A rope must drag a dead robot of 105 kg, at worst up a 20 degree ramp, with about 400 N. Design the eye it hooks into, at the rear edge of the hull (x = -326 mm, x forward). It mounts against a flat underside at z = 101, with two M5 screws at x = -316, y = ±22. The eye is also the stop of a hatch, which swings down about a pin at x = -336, z = 100.5: its outer face runs 3.5 mm from the pin's centre, on the hull side when shut, and must come to rest at 105 degrees from shut. Cords carry the hatch's weight. Hinges fill the space beyond y = ±64, and nothing may pass the tyres at x = -353. It lives outdoors. 40 a year.

Both jobs can be done by one flat plate under the hull. I cut it from 4 mm stainless 304, which keeps bare edges sound where a rope would rub paint off.

The hatch fixes the nose. At 105 degrees its outer face passes z = 101 at x = -347.5, so the plate ends there, and its top edge is the stop. That also leaves 5.5 mm to the tyre line.

The plate is 76 mm wide and clears the hinges. Behind the hull's edge it narrows to a nose of 14 mm radius, with an opening about 44 mm wide and a rim of 6 mm. The sloping rim pulls mostly in tension. Even taken as a straight bar clamped over 44 mm, it sees 400 x 44 / 8 = 2.2 N m on 24 mm³, or 92 MPa, against a yield near 210.

Two 5.5 mm holes sit in the solid root. Tumbling rounds the edges for rope and hands.

CAD program (CadQuery, mm):

```python
"""Tow eye."""

import math
import cadquery as cq

SIDES = (-1, 1)
PLATE = 4
PANEL = 3
HULL_REAR = -326
HULL_LOW = 104
RAIL = 20
REAR_CROSS_X = HULL_REAR + RAIL
TOW_W, TOW_TIP, TOW_RIM, TOW_NOSE, TOW_ANGLE, TOW_SCREW_Y = 76, 21.5, 6, 14, 58, 22
CLEAR = {3: 3.4, 4: 4.5, 5: 5.5, 6: 6.6, 8: 9, 10: 11}

TOW_SCREWS = [(REAR_CROSS_X - RAIL / 2, side * TOW_SCREW_Y) for side in SIDES]

root, half, lean = REAR_CROSS_X - RAIL / 2 + 9, TOW_W / 2, math.radians(TOW_ANGLE)
apex = HULL_REAR - TOW_TIP - TOW_NOSE * (1 / math.sin(lean) - 1)
shoulder, inner = apex + half / math.tan(lean), apex + TOW_RIM / math.sin(lean)

opening = (
    cq.Workplane("XY")
    .workplane(offset=HULL_LOW - PANEL - PLATE)
    .polyline([(inner, 0), *[(HULL_REAR, side * (HULL_REAR - inner) * math.tan(lean)) for side in SIDES]])
    .close()
    .extrude(PLATE)
    .edges("|Z").edges("<X").fillet(TOW_NOSE - TOW_RIM)
    .edges("|Z").edges(">X").fillet(2)
)

eye = (  # a flat loop with tumbled edges
    cq.Workplane("XY")
    .workplane(offset=HULL_LOW - PANEL - PLATE)
    .polyline([(root, -half), (root, half), (shoulder, half), (apex, 0), (shoulder, -half)])
    .close()
    .extrude(PLATE)
    .edges("|Z").edges("<X").fillet(TOW_NOSE)
    .edges("|Z").edges("<Y or >Y").fillet(6)
    .cut(opening)
    .pushPoints(TOW_SCREWS)
    .circle(CLEAR[5] / 2)
    .cutBlind(PLATE)
)

result = eye
```
